This body joins a robot's wrist to its rolling claw. Datum: the wrist axis (x, left positive) crosses the roll axis (z forward); y is up.

- Wrist shaft: enters at x −33, 9 mm long, 24.4 mm across, ten 4 mm flutes on radius 12. An inside flange, 49 × 27 mm, holds it: M4 at y ±18, z ±7.
- Stop dowel: 10 × 25, at y −19, z −22.6, standing out 8.5.
- Roll bearing: 42 × 7, front at z 60.
- Roll motor: 32 mm, 94 long, face z 51, y 40; boss 16, four M3 on 24.
- Gear cover at z 60: M4 at x ±25, y −26 and 64; 4 mm dowels at (−21, 36), (24, 52).
- Slip ring's fixed stub: 7.9 mm, on the roll axis, z −19 to −8.
- Side cover's gasket: x 29.2; M3 at (z, y) (55.5, 0), (14, 68.5), (10, −29.5), (−38, −12).

Loads: 95 N m at the wrist, 0.9 kN on the bearing. Rain. 100 yearly.

Spline, bearing seat and motor face must stay true to each other, so everything is in one block of 6061-T6, milled as a tub that opens to the left, and anodised. It is 113 mm long, 105 high and 62.2 deep, with 7 mm outer walls.

The wall at the wrist is 9 mm, the length of the shaft's end. The spline is broached through it. At 95 N m its ten teeth bear with about 46 MPa.

The front wall is also 9 mm: a 7 mm bearing seat and a 2 mm lip. The side cover's M3 holes are drilled 6.5 mm deep and tapped 5 mm; their screws go in 4.2 mm. With 7 mm of thread, drilled 8.5 mm deep, the one at (55.5, 0) would break into the bearing seat by 0.3 mm; at 6.5 mm it stops 1.7 mm short. With its shaft, the motor is too long to go in lengthwise. A slot from the open side lets its shaft in sideways, and the boss then drops into its hole. The slot also takes 8.6 mm out of the gasket's land, and left open it would let in rain that creeps behind the gear cover. So once the motor is screwed in, the slot is filled with polyurethane sealant from the motor's boss out to the open side, flush with z 60 and x 29.2, before the motor's pinion, the gear cover and the gasket go on. The sealant ends 4 mm short of the turning shaft. It has to be cut out before the motor can be taken out, and laid anew afterwards.

A 6 mm rib on the roll axis holds the slip ring's stub with an M3 set screw. The lower rear corner stays solid, so the stop dowel sits 16.5 mm deep. Outside, that corner is rounded to 40 mm and the upper one to 16.

CAD program (FreeCAD, mm):

```python
"""Claw housing."""

import math
import FreeCAD as App
import Part
from FreeCAD import Vector

CLEARANCE = {2: 2.4, 3: 3.4, 4: 4.5, 5: 5.5, 6: 6.6, 8: 9}  # ISO 273 medium
PITCH = {2: 0.4, 3: 0.5, 4: 0.7, 5: 0.8, 6: 1, 8: 1.25, 12: 1.5}
SUNK_HEAD = 2.24  # ISO 10642: head over thread diameter
LEAD_IN = 0.5
SEAT_PRESS = 0.02
FLAT_GASKET_GAP = 0.8
MOTOR_32 = dict(d=32, gear=42, can=52, brake=14, boss=16, pcd=24, m=3, shaft=8, out=30, key=3, key_l=20, top=5.2)
WRIST_STOP_PIN, WRIST_STOP_AT, WRIST_STOP_GROOVE = (10, 25), (29.5, -40), 6  # a dowel in the claw runs in a groove of this depth; at: radius, angle
HOUSING_HALF = 25
SPLINE = (24.4, 10, 4, 12)
SPLINE_PLAY = 0.015
ARM_PLATE_IN = 28
CLAW_HALF, CLAW_COVER_T, CLAW_Y, CLAW_Z, CLAW_WALL = 33, 3, (-33, 72), (-53, 60), 7
CLAW_FLOOR, SPLINE_MOUTH, STUB_SCREW = 9, (26, 0.5), (6, 9)  # the splined wall; relief at its mouth; the slip ring's set screw: length, thread
CLAW_FLANGE_SCREWS = [(z, y) for z in (-7, 7) for y in (-18, 18)]
CLAW_FRONT_IN, CLAW_RIB = 51, (-20, -14, 16)  # rib: from, to, top
CLAW_COVER_SCREWS = [(55.5, 0), (14, 68.5), (10, -29.5), (-38, -12)]  # z, y
ROLL_TEETH = 56
ROLL_PINION_TEETH = 24
ROLL_BEARING = (30, 42, 7)
ROLL_LIP_D = 38.5
ROLL_CENTRES = (ROLL_TEETH + ROLL_PINION_TEETH) / 2
GEAR_COVER_SCREWS, GEAR_COVER_DOWELS = [(x, y) for x in (-25, 25) for y in (-26, 64)], [(-21, 36), (24, 52)]  # the dowels' holes break through clear of the housing's floor
STUB_R = 3.95
STUB_RUN_OUT = 2
X = Vector(1, 0, 0)
Z = Vector(0, 0, 1)
NX = Vector(-1, 0, 0)


def polar(r, angle):
    return r * math.cos(math.radians(angle)), r * math.sin(math.radians(angle))


def circle_of(r, count, start=0):
    return [polar(r, start + 360 * k / count) for k in range(count)]


def at_z(points, z):
    return [(x, y, z) for x, y in points]


def holes(points, way, d, depth):
    """Plain holes; way points out of the face that they start in."""
    return [Part.makeCylinder(d / 2, depth, Vector(*p) - way * depth, way) for p in points]


def tapped(points, way, m, depth):
    """Blind threads, drilled three pitches deeper."""
    return holes(points, way, m, depth) + holes(points, way, round(m - PITCH[m] + 0.01, 1), depth + 3 * PITCH[m])


def countersunk(points, way, m, depth, below=0):
    """below: how far the head lies under the face."""
    head = (SUNK_HEAD - 1) * m / 2 + below
    cones = [Part.makeCone(m / 2, SUNK_HEAD * m / 2 + below, head, Vector(*p) - way * head, way) for p in points]
    return holes(points, way, CLEARANCE[m], depth) + cones


def seat(point, way, d, depth):
    """A bore that fits, with its lead-in."""
    cone = Part.makeCone(d / 2, d / 2 + LEAD_IN, LEAD_IN, Vector(*point) - way * LEAD_IN, way)
    return holes([point], way, d, depth) + [cone]


def block(x, y, z):
    """A box between the limits x, y and z."""
    return Part.makeBox(x[1] - x[0], y[1] - y[0], z[1] - z[0], Vector(x[0], y[0], z[0]))


def rounded_block(x, y, z, r):
    """A box between the limits x, y and z, with its edges along x rounded."""
    box = block(x, y, z)
    return box.makeFillet(r, [e for e in box.Edges if e.BoundBox.XLength > 1])


def spline(play=0):
    """The fluted section of a joint shaft's end; that of its hub is larger by play all round."""
    d, count, flute_d, flute_r = SPLINE
    r, flute = d / 2 + play, flute_d / 2 - play
    half = math.degrees(math.acos((r ** 2 + flute_r ** 2 - flute ** 2) / (2 * r * flute_r)))
    step = 360 / count

    def point(radius, angle):
        z, y = polar(radius, angle)
        return Vector(-CLAW_HALF, y, z)

    edges = []
    for k in range(count):
        angle = (k + 0.5) * step
        start, end = point(r, angle - half), point(r, angle + half)
        following = point(r, (k + 1.5) % count * step - half)
        edges.append(Part.Arc(start, point(flute_r - flute, angle), end).toShape())
        edges.append(Part.Arc(end, point(r, angle + step / 2), following).toShape())
    return Part.Face(Part.Wire(edges))


def motor_bolts(motor):
    return circle_of(motor["pcd"] / 2, 4, 45)


CLAW_OPEN = CLAW_HALF - CLAW_COVER_T
CLAW_RIM = CLAW_OPEN - FLAT_GASKET_GAP
WRIST_STOP = (ARM_PLATE_IN - HOUSING_HALF + WRIST_STOP_GROOVE - 0.5, polar(*WRIST_STOP_AT)[1], -polar(*WRIST_STOP_AT)[0])  # how far the dowel stands out; its y and z
STUB_Z = sum(CLAW_RIB[:2]) / 2


def claw_body():
    body = block((-CLAW_HALF, CLAW_RIM), CLAW_Y, CLAW_Z)
    for y, r in ((CLAW_Y[0], 40), (CLAW_Y[1], 16)):
        corner = [
            e for e in body.Edges
            if e.BoundBox.XLength > 1
            and abs(e.CenterOfMass.y - y) < 0.01
            and abs(e.CenterOfMass.z - CLAW_Z[0]) < 0.01
        ]
        body = body.makeFillet(r, corner)
    return body


def claw_room():
    (rib_back, rib_front, rib_top), top = CLAW_RIB, CLAW_Y[1] - CLAW_WALL
    x = (-CLAW_HALF + CLAW_FLOOR, CLAW_RIM)
    upper = rounded_block(x, (rib_top, top), (CLAW_Z[0] + CLAW_WALL, CLAW_FRONT_IN), 7.5)
    fore = rounded_block(x, (CLAW_Y[0] + CLAW_WALL, top), (rib_front, CLAW_FRONT_IN), 7.5)
    back = rounded_block(x, (-8, top), (rib_back - 16, rib_back), 7.5)
    return upper.fuse(fore).fuse(back).removeSplitter()


rib_back, rib_front, _ = CLAW_RIB
front, wall = CLAW_Z[1], CLAW_Z[1] - CLAW_FRONT_IN

cuts = [claw_room(), spline(SPLINE_PLAY).extrude(X * CLAW_FLOOR)]
cuts += holes([(-CLAW_HALF, 0, 0)], NX, *SPLINE_MOUTH)
cuts += holes([(-CLAW_HALF, y, z) for z, y in CLAW_FLANGE_SCREWS], NX, 4, CLAW_FLOOR)
cuts += holes([(-CLAW_HALF, *WRIST_STOP[1:])], NX, WRIST_STOP_PIN[0] - SEAT_PRESS, WRIST_STOP_PIN[1] - WRIST_STOP[0])
cuts += tapped([(CLAW_RIM, y, z) for z, y in CLAW_COVER_SCREWS], X, 3, 5)  # the front one stops short of the bearing's seat
cuts += seat((0, 0, front), Z, ROLL_BEARING[1] - SEAT_PRESS, ROLL_BEARING[2])
cuts += holes([(0, 0, front)], Z, ROLL_LIP_D, wall + 0.5)
cuts += holes([(0, 0, rib_front)], Z, 8, rib_front - rib_back + STUB_RUN_OUT)  # the slip ring's stub
cuts += holes([(CLAW_RIM, 0, STUB_Z)], X, 3, CLAW_RIM)
cuts += holes([(CLAW_RIM, 0, STUB_Z)], X, CLEARANCE[3], CLAW_RIM - STUB_R - STUB_SCREW[1])
cuts += holes([(0, ROLL_CENTRES, front)], Z, MOTOR_32["boss"] + 0.1, wall)
cuts.append(block((0, CLAW_RIM), (ROLL_CENTRES - 4.3, ROLL_CENTRES + 4.3), (CLAW_FRONT_IN, front)))  # lets the motor's shaft in, and is then filled with sealant
cuts += countersunk([(x, ROLL_CENTRES + y, front) for x, y in motor_bolts(MOTOR_32)], Z, 3, wall)
cuts += tapped(at_z(GEAR_COVER_SCREWS, front), Z, 4, 5.5)
cuts += holes(at_z(GEAR_COVER_DOWELS, front), Z, 4 - SEAT_PRESS, wall)

housing = claw_body()
for tool in cuts:
    housing = housing.cut(tool)

result = housing.removeSplitter()
Part.show(result)
```
